Please design the lower hinge pivot for a small steel cabinet door. It stays fixed to the door, carries the door's weight on the frame's sill, and lets it turn through 105°. The door is under 1 kg, so allow 10 N down.

Take the top of the sill as zero. The sill is 0.91 mm sheet with a 4.3 mm hole, and there is 20 mm free below it. The door's lower edge, also 0.91 mm sheet with a 4.3 mm hole on the same axis, must sit 2.5 mm above the sill. That edge reaches 6 mm to the front of the axis and 6.5 mm behind it. Nothing may stand up inside the door.

For service the door is tilted outward and lifted off, so the pivot has to leave its hole easily and find it again. Door and frame are powder coated once the pivot is on, about 0.07 mm on each face. We need 3,000 a year, for indoor use.

Three diameters do the three jobs, so it is a turned part. S235 welds readily to the sheet door.

- A 4.1 mm spigot, 0.91 long, fills the door's hole and is plug-welded flush with the inside.
- A 7.5 mm collar, 2.5 long, sets the door's height and stands on the sill. It bears on 30 mm² round the hole, so 10 N gives only 0.3 MPa. It stays inside the door's edge, front and rear.
- A 4 mm pin reaches 5 mm down, 4.1 mm of it below the sill sheet. That holds the door, yet still lets it tilt and lift out. A 0.5 mm chamfer helps it find the hole.

Paint is the tight spot. Bare, the pin has 0.3 mm of play. With 0.07 mm on every face only 0.02 mm is left, so the coat on the pin must be kept thin or masked.

The part in build123d (millimetres):

```python
"""Pivot pin. Plug-welded into the door's lower edge; its collar carries the door on the sill"""

from math import radians, sin
from build123d import *

SHEET = 0.91
DOOR_GAP = 2.5
PIN_D = 4
PIVOT_COLLAR, PIVOT_SPIGOT, PIVOT_L = 7.5, 4.1, 5


def disc(d, z0, z1, at=((0, 0),), draft=0, mode=Mode.ADD, plane=Plane.XY):
    """Round bosses or holes of diameter d at z0, narrowing by the draft toward z1."""
    radii = (d / 2, d / 2 - abs(z1 - z0) * sin(radians(draft)))[:: 1 if z1 > z0 else -1]
    with Locations(plane.offset((z0 + z1) / 2)), Locations(*at):
        Cone(*radii, abs(z1 - z0), mode=mode) if draft else Cylinder(d / 2, abs(z1 - z0), mode=mode)


with BuildPart() as part:
    disc(PIN_D, -PIVOT_L, 0)
    chamfer(part.edges().sort_by(Axis.Z)[0], 0.5)
    disc(PIVOT_COLLAR, 0, DOOR_GAP)
    disc(PIVOT_SPIGOT, DOOR_GAP, DOOR_GAP + SHEET)

result = part.part
```
